A carriage that takes a wall cutter along a rail has two plates 38 mm apart with four rollers between them, and this is the plate on the wall side. From its centre, with left and right as the operator sees them when facing the wall, the M8 roller axles lie 80 mm to each side and 85 mm up and down, the upper pair needing about 1 mm of adjustment each way; a further M8 tie lies 77 mm left. A welded shelf for the 6 kg cutter meets the face from 13 to 102 mm right, just below centre, with 150 N of drag acting along the rail about 130 mm in front. Two rope sheaves behind the plate, 17 mm left and 24 mm right, must be reachable; end buffers of 10 mm diameter stand 121 mm below centre and rail latches begin at 126 mm. It runs in wet dust, 300 a year.

Everything here lies in one plane, so a flat laser-cut plate does the work: 3 mm S235, 220 x 224 mm.

The lower axles get round 8.5 mm holes and the upper ones slots 11 mm long, which allow the 8 mm axles 1.5 mm each way to set the rollers against their track. The tie has its own 8.5 mm hole.

A window of 60 x 110 mm with 10 mm corners lies left of centre. It opens on one sheave and lets fingers reach the other, while the plate stays whole where the shelf is welded.

The lower edge, at 112 mm, would pass above the buffers. An ear 30 mm wide reaches down to 125 mm, so it meets them squarely and still clears the latches by 1 mm. The plate is powder coated after the shelf is welded on.

The model, in build123d:

```python
"""Tool front plate. x runs to the operator's right and y up; z = 0 is the wall side, where the shelf is welded."""

from build123d import *

FRAME_TUBE = (50, 25, 1.2, 3)
RAIL_W = 300
PLATE_T = 3
TOOL_PLATE = (220, 224)
EAR_W = 30  # meets the buffers
EAR_OUT = 13  # passes the latches
ROLLER_D = 30
TOOL_WHEELBASE = 160
BOLT_HOLE = 8.5
ROLLER_SLOT = 11  # sets one pair of rollers against its tube
TOOL_TIE_X = -77  # a bolt through both plates
TOOL_WINDOW = (-60, 0, -55, 55)  # reaches the sheaves from the wall side
TUBE_W, TUBE_H = FRAME_TUBE[:2]
TOOL_TRACK = RAIL_W - 2 * TUBE_W - ROLLER_D
CUT = Mode.SUBTRACT
SIDES = (-1, 1)


def panel(x0, x1, y0, y1, radius=0):
    with BuildSketch() as sketch:
        with Locations(((x0 + x1) / 2, (y0 + y1) / 2)):
            Rectangle(x1 - x0, y1 - y0)
        if radius:
            fillet(sketch.vertices(), radius)
    return sketch.sketch


def tool_plate_outline():
    with BuildSketch() as outline:
        RectangleRounded(*TOOL_PLATE, 3)
        with Locations(*[(s * TOOL_WHEELBASE / 2, -TOOL_TRACK / 2) for s in SIDES]):
            Circle(BOLT_HOLE / 2, mode=CUT)
        with Locations(*[(s * TOOL_WHEELBASE / 2, TOOL_TRACK / 2) for s in SIDES]):
            SlotOverall(ROLLER_SLOT, BOLT_HOLE, rotation=90, mode=CUT)
    return outline.sketch


with BuildPart() as plate:
    extrude(tool_plate_outline(), PLATE_T)
    extrude(panel(-EAR_W / 2, EAR_W / 2, -TOOL_PLATE[1] / 2 - EAR_OUT, 0, 3), PLATE_T)
    extrude(panel(*TOOL_WINDOW, 10), PLATE_T, mode=CUT)
    with Locations((TOOL_TIE_X, 0)):
        Hole(BOLT_HOLE / 2)

result = plate.part
```
